A lift cylinder's rod pushes on a pin held by two of these plates, and they turn its force into torque on a crosswise tube. Datum: pin axis, y towards the tube.

- Pin: 40 mm, kept by a plate on two M8 screws at (±18, 32).
- Tube: axis at y = 237, ends turned to 108 mm; the lug slides on and is joined for good.
- Load: 45 kN per lug at the relief setting, almost square to y with the lift up.
- A pivot pin with a 66 mm head is pushed through beside the lug, on an axis at (78, 146), and its head stays there.
- The two lugs of a pair stand 50 apart, round an eye 44 wide.
- 80 a year, painted.

The force comes almost square to the lug, so the plate is a short, heavily bent lever: it grows from a 42 mm radius at the pin to 72 at the tube. It is laser cut from 20 mm S355.

The passing pivot pin sets the weak section. A 70 mm hole on its axis gives the head 2 mm all round, and cuts a bite out of the lug's side, leaving about 105 of width. There, 44.5 kN at some 150 mm gives about 180 MPa, half of yield. At the pin, 45 kN on 40 x 20 is only 56 MPa.

The tube's hole is 108.4, so the lug slides on and can be turned to its angle; an 18 mm ring round it takes the weld. The pin bore is drilled and reamed in line with its partner after welding, as two separately bored lugs would never line up. Both its mouths have 1 mm lead-ins.

CAD program (CadQuery, mm):

```python
"""Rod lug."""

from math import asin, atan2, cos, degrees, dist, sin
import cadquery as cq

LEAD_IN = 1
PIN_D = 40
KEEPER_SCREWS = [(-18, 32), (18, 32)]
LUG_T = 20
EYE_R = 42
CENTRE_HEAD_D = 66
TORQUE_TUBE_AT = (-120, -8)
LUG_SEAT_D, LUG_SEAT_PLAY = 108, 0.4  # turned on the torque tube's ends
ROD_PIN_AT = (70, -150)


def aimed(start, goal):
    """At start, with y pointing to goal."""
    angle = degrees(atan2(goal[1] - start[1], goal[0] - start[0])) - 90
    return cq.Location(cq.Vector(*start, 0), cq.Vector(0, 0, 1), angle)


ROD_LUG_L = dist(ROD_PIN_AT, TORQUE_TUBE_AT)

ring_r = LUG_SEAT_D / 2 + 18
slope = asin((ring_r - EYE_R) / ROD_LUG_L)
eye, ring = ((r * cos(slope), y - r * sin(slope)) for r, y in ((EYE_R, 0), (ring_r, ROD_LUG_L)))
centre = aimed(ROD_PIN_AT, TORQUE_TUBE_AT).inverse.toTuple()[0][:2]

lug = (
    cq.Workplane("XY")
    .moveTo(*eye)
    .lineTo(*ring)
    .threePointArc((0, ROD_LUG_L + ring_r), (-ring[0], ring[1]))
    .lineTo(-eye[0], eye[1])
    .threePointArc((0, -EYE_R), eye)
    .close()
    .extrude(LUG_T)
)
seat_hole = cq.Workplane("XY").center(0, ROD_LUG_L).circle((LUG_SEAT_D + LUG_SEAT_PLAY) / 2).extrude(LUG_T)
centre_hole = cq.Workplane("XY").center(*centre).circle((CENTRE_HEAD_D + 4) / 2).extrude(LUG_T)  # lets the centre pin pass
pin_hole = cq.Workplane("XY").circle(PIN_D / 2).extrude(LUG_T)
keeper_holes = cq.Workplane("XY").pushPoints(KEEPER_SCREWS).circle(8 / 2).extrude(LUG_T)
lug = lug.cut(seat_hole).cut(centre_hole).cut(pin_hole).cut(keeper_holes)

# Chamfers both mouths of the pin's eye
lug = (
    lug.edges("%CIRCLE")
    .filter(lambda e: abs(2 * e.radius() - PIN_D) < 0.01)
    .chamfer(LEAD_IN)
)

result = lug
```
